Design the bar that carries two suction-cup holders under the main beam of a sheet lifter, one holder on each side.

The bar is held at its middle over a length of at least 70 mm; take the beam's centreline as datum. The holders are 70 mm long sleeves with a 52 mm square bore and 4 mm inner corner radii. They slide along the bar by hand, and in use stand up to 345 mm from the datum. Each cup hangs 44 mm beside the bar's axis and pulls with up to 736 N.

A removable M8 star knob must keep each sleeve from running off the end. Its hub is 14 mm across, and its weld nut measures 14 mm across flats with a 10.5 mm pilot hole. Leave the sleeve a little room to move outward.

Indoors, among oil and dust; 600 a year.

The sleeves' 52 mm bore asks for 50 mm square stock with 2 mm of play. I take 50 × 50 × 4 mm S235 tube with 6 mm corners, which clear the sleeves' 4 mm ones. It is sawn, drilled and powder-coated.

Bending is mild: 736 N at 345 - 35 = 310 mm from the held part gives 228 Nm, and on 9.8 cm³ that is 23 MPa. The cup's 44 mm offset also twists the bar with 32 Nm, which a closed tube takes at about 2 MPa.

The stop holes, 10.5 mm, are in the top wall 400 mm from the middle. A sleeve at 345 ends at 380 and the knob's hub begins at 393, so 13 mm stay free. At 830 mm overall, each hole is 15 mm from the bar's end, close enough to put the weld nut in from inside.

The part in CadQuery (millimetres):

```python
"""Crossbar."""

import cadquery as cq

BAR = 50
BAR_WALL = 4
BAR_R = 6
BAR_L = 830
BAR_STOP_Y = 400
KNOB_HOLE = 10.5


def rounded_bar(w, h, r):
    return (
        cq.Workplane("XZ")
        .rect(w, h)
        .extrude(BAR_L / 2, both=True)
        .edges("|Y")
        .fillet(r)
    )


bore = rounded_bar(BAR - 2 * BAR_WALL, BAR - 2 * BAR_WALL, BAR_R - BAR_WALL)

bar = (
    rounded_bar(BAR, BAR, BAR_R)
    .cut(bore)
    .faces(">Z")
    .workplane(origin=(0, 0, BAR / 2))
    .pushPoints([(0, -BAR_STOP_Y), (0, BAR_STOP_Y)])
    .hole(KNOB_HOLE, 2 * BAR_WALL)
)

result = bar
```
